Two push actuators lie along each forearm of a robot, front and back, and are reached through openings in its shell. Each needs a cover against fingers and dust. Datum: the actuator's rod axis, level with the elbow; y outward, z up.

- Actuator: 16 wide, z −118 to −196, outer face at y 7.
- Its own M3 screws have heads 5.5 dia and 3 high on that face, at (x 4.5, z −124) and (−4.5, −131). They stay in when the cover comes off.
- Free M3 threads, 7 deep, at (−4.5, −124) and (4.5, −131).
- Rod, ball and link move below the actuator down to the wrist, with up to 400 N; a screw head there reaches y 10. The hand begins at z −284.
- Shell opening: 38.8 wide, top at z −111.6, corners 8, open at the bottom.
- Stay inside y 25 and above z −240.
- Count: 240 a year, one shape for all places.

I print a shallow hood in PA12 and paint it. At 240 a year a mould could be argued for, but the stepped inside and the thick boss would suit moulding badly.

Without its rib it is 38 wide, 124 long and 20 high outside, which leaves 0.4 to the shell's opening. Its rim sits at the level of the rod, well under the shell's surface for most of its length, so no gap shows. The outer edges are rounded 7, as people will touch them.

Side walls are 2 and the roof is 2.5. The lower end is open and 12 high inside, 2 more than the moving screw head needs. This mouth, 34 wide, lets in dust and a finger, which the rod can crush against the actuator with up to 400 N, so the cover alone misses its need. No wall can close it, as ball and link move through it. I therefore ask the wrist's designer for a rubber gaiter all round, from the lower ends of cover and shell at z −236 to the hand 48 below, stiff enough to keep a pressing finger out of the mouth. Its upper end is about 59 by 90, round the shell and both covers, and its folds must let the wrist swing 35° each way about both axes. Until it is fitted, the wrist must not run within anyone's reach.

The gaiter's cuff reaches 20 up over covers and shell, and is thicker in the corners beside the covers, so that a strap round it presses everywhere. A rib on each cover, 1 high and 2 wide at z −226, keeps the strap from slipping toward the hand. It starts at y 9, clear of the shell, whose surface lies at about 7 there. Drawn to 10 N, the strap presses on each cover with up to 20 N. That bends it in by about 0.5 at first and about 1 in time, as nylon creeps under a lasting load, and leaves 1 over the moving screw head.

A block inside the roof stands on the actuator's face. It has two 6.5 pockets, 3.4 deep, over the actuator's own heads, and two sunk holes with 5 of nylon under the cover's M3 × 10 screws. These reach 5 into the free threads. Once the gaiter's strap is open and its cuff rolled down, the cover comes off and the actuator stays aligned.

CAD program (build123d, mm):

```python
"""Forearm cover. Its origin lies on the actuator's rod, level with the elbow."""

import math
from build123d import *

FAR = 600  # clear of any piece
CLEAR = {1.6: 1.9, 2: 2.4, 2.5: 2.9, 3: 3.4, 4: 4.5, 5: 5.5, 6: 6.6, 8: 9}
HEAD_D = {1.6: 3, 2: 3.8, 2.5: 4.5, 3: 5.5, 4: 7, 5: 8.5, 6: 10, 8: 13}
CUT = Mode.SUBTRACT
X, Y, Z = (1, 0, 0), (0, 1, 0), (0, 0, 1)
AXES = {"x": Vector(X), "y": Vector(Y), "z": Vector(Z)}
sin, cos = (lambda a: math.sin(math.radians(a))), (lambda a: math.cos(math.radians(a)))


def across(axis, at):
    """The sketch plane square to an axis: (y, z) for x, (x, z) for y, (x, y) for z."""
    return {"x": Plane.YZ.offset(at), "y": Plane.XZ.offset(-at), "z": Plane.XY.offset(at)}[axis]


def box(u0, u1, v0, v1, r=0):
    return [(u0, v0, r), (u1, v0, r), (u1, v1, r), (u0, v1, r)]


def flipped(points):
    return [(-p[0], *p[1:]) for p in points]


def outline(points):
    """A closed wire through corners (u, v) or (u, v, radius); radii shrink where a side is too short for them."""
    corners, count, runs = [Vector(p[0], p[1]) for p in points], len(points), []
    sides = [(corners[k - 1] - here, corners[(k + 1) % count] - here) for k, here in enumerate(corners)]
    halves = [back.get_angle(on) / 2 for back, on in sides]
    reaches = [(p[2] if len(p) > 2 and half < 89.9 else 0) * cos(half) / sin(half) for p, half in zip(points, halves)]
    for k, (here, (back, on), half) in enumerate(zip(corners, sides, halves)):
        reach = reaches[k] and reaches[k] * min(1, back.length / (reaches[k] + reaches[k - 1]), on.length / (reaches[k] + reaches[(k + 1) % count]))
        back, on = back.normalized(), on.normalized()
        runs.append((here + back * reach, here + (back + on).normalized() * reach * (1 - sin(half)) / cos(half), here + on * reach) if reach else (here,))
    edges = [Edge.make_three_point_arc(*run) for run in runs if len(run) == 3]
    edges += [Edge.make_line(a[-1], b[0]) for a, b in zip(runs, runs[1:] + runs[:1]) if (a[-1] - b[0]).length > 1e-6]
    return Wire(edges)


def slab(axis, points, start, end, mode=Mode.ADD):
    """An outline, or several, extruded along an axis."""
    with BuildSketch(across(axis, start)) as sketch:
        for one in points if isinstance(points[0], list) else [points]:
            add(Face(outline(one)))
    extrude(sketch.sketch, end - start, dir=AXES[axis], mode=mode)


def disc(axis, centres, d, start, end, mode=Mode.ADD, bore=0):
    """Round bosses or holes along an axis."""
    with BuildSketch(across(axis, start)) as sketch:
        with Locations(*(centres if isinstance(centres, list) else [centres])):
            Circle(d / 2)
            if bore:
                Circle(bore / 2, mode=CUT)
    extrude(sketch.sketch, end - start, dir=AXES[axis], mode=mode)


def counterbored(axis, centres, d, face, seat, end):
    disc(axis, centres, CLEAR[d], face, end, CUT)
    disc(axis, centres, math.ceil(2 * HEAD_D[d] + 1) / 2, face, seat, CUT)


PUSH_Y = 25
PUSH_DEEP = 32
PUSH_SCREWS = [(4.5, -124), (-4.5, -131)]
BOSS_FLOOR = 3


def screw_wells(axis, centres, d, face, way, floor=BOSS_FLOOR):
    """Sunk screw holes in a boss that stands on the given face; floor: what is left under the heads."""
    counterbored(axis, centres, d, way * FAR, face + way * floor, face)


FOREARM_COVER = (19, -112, -236, 45)  # half width, top, under, outer face; the last is measured from the forearm's middle, like PUSH_DEEP, and the rod lies PUSH_Y from there

half, top, under, face = FOREARM_COVER
seat, face = PUSH_DEEP - PUSH_Y, face - PUSH_Y
with BuildPart() as cover:
    slab("y", box(-half, half, under, top, 8), 0, face)
    fillet(cover.faces().sort_by(Axis.Y)[-1].edges(), 7)
    slab("z", [(-half - 1, 9), (half + 1, 9), (half + 1, face + 1, 8), (-half - 1, face + 1, 8)], under + 9, under + 11)  # a rib, clear of the shell, that holds the strap of the wrist's gaiter
    slab("y", box(2 - half, half - 2, under - 9, top - 2, 6), 0, face - 8, CUT)
    slab("y", box(7 - half, half - 7, under + 7, top - 7, 3), 0, face - 2.5, CUT)
    slab("y", box(-10, 10, -137, -118, 3), seat, face - 2)
    disc("y", PUSH_SCREWS, HEAD_D[3] + 1, seat, seat + 3.4, CUT)
    screw_wells("y", flipped(PUSH_SCREWS), 3, seat, 1, 5)

result = cover.part
```
